- Closes the gap between a robot's trunk covers and its turning neck.
- Datum: neck axis; heights from the hip axes.
- Trunk covers: front and back halves meet round the neck in a 58 mm hole. Their roof is 2.5 mm thick, with its top at 596 mm. They go on after this part.
- Neck drive: fixed, 50 mm across, up to 600 mm. Above it a 44 mm stalk turns by 80° each way.
- The head's bracket turns above 624 mm.
- Room: 45 mm radius, top no higher than 620 mm.
- No load beyond a hand leaning on it. Painted to match the covers.
- 200 a year.

The two trunk halves can hold this part themselves. Its foot has a groove 3.5 mm high and 57.6 mm across, and the halves close on it, so it needs no screws and can be one unbroken ring.

That groove is an undercut all round, which would need slides in a mould. For 200 rings a year I print it in PA12 powder and paint it.

Below the roof a 2 mm flange, 63.6 mm across, keeps it from lifting out. Above, it rests on the roof with an 80 mm rim and slopes in to the stalk, with its top at 613 mm, 11 mm under the head's bracket. Inside it keeps 1 mm from both the drive and the turning stalk, so nothing rubs.

The part in CadQuery (millimetres):

```python
"""Collar. The chest and back shells close on the groove in its foot."""

import math
import cadquery as cq

MID_OD = 50
WALL = 2.5
CHEST_TOP = 596
NECK_HOLE = 58
STALK_D = 44

inner, hole, under = MID_OD / 2 + 1, NECK_HOLE / 2 - 0.2, CHEST_TOP - WALL - 1
step = 1.5 / math.dist((31, 613), (37, 603))  # the top rim's chamfer, as a share of the sloping side

collar = (
    cq.Workplane("XZ")
    .polyline([
        (inner, under - 2), (hole + 3, under - 2), (hole + 3, under), (hole, under), (hole, CHEST_TOP), (40, CHEST_TOP), (37, 603),
        (31 + 6 * step, 613 - 10 * step), (31 - 1.5, 613), (STALK_D / 2 + 1, 613), (STALK_D / 2 + 1, 608), (inner, 604),
    ])
    .close()
    .revolve(360, (0, 0, 0), (0, 1, 0))
)

result = collar
```
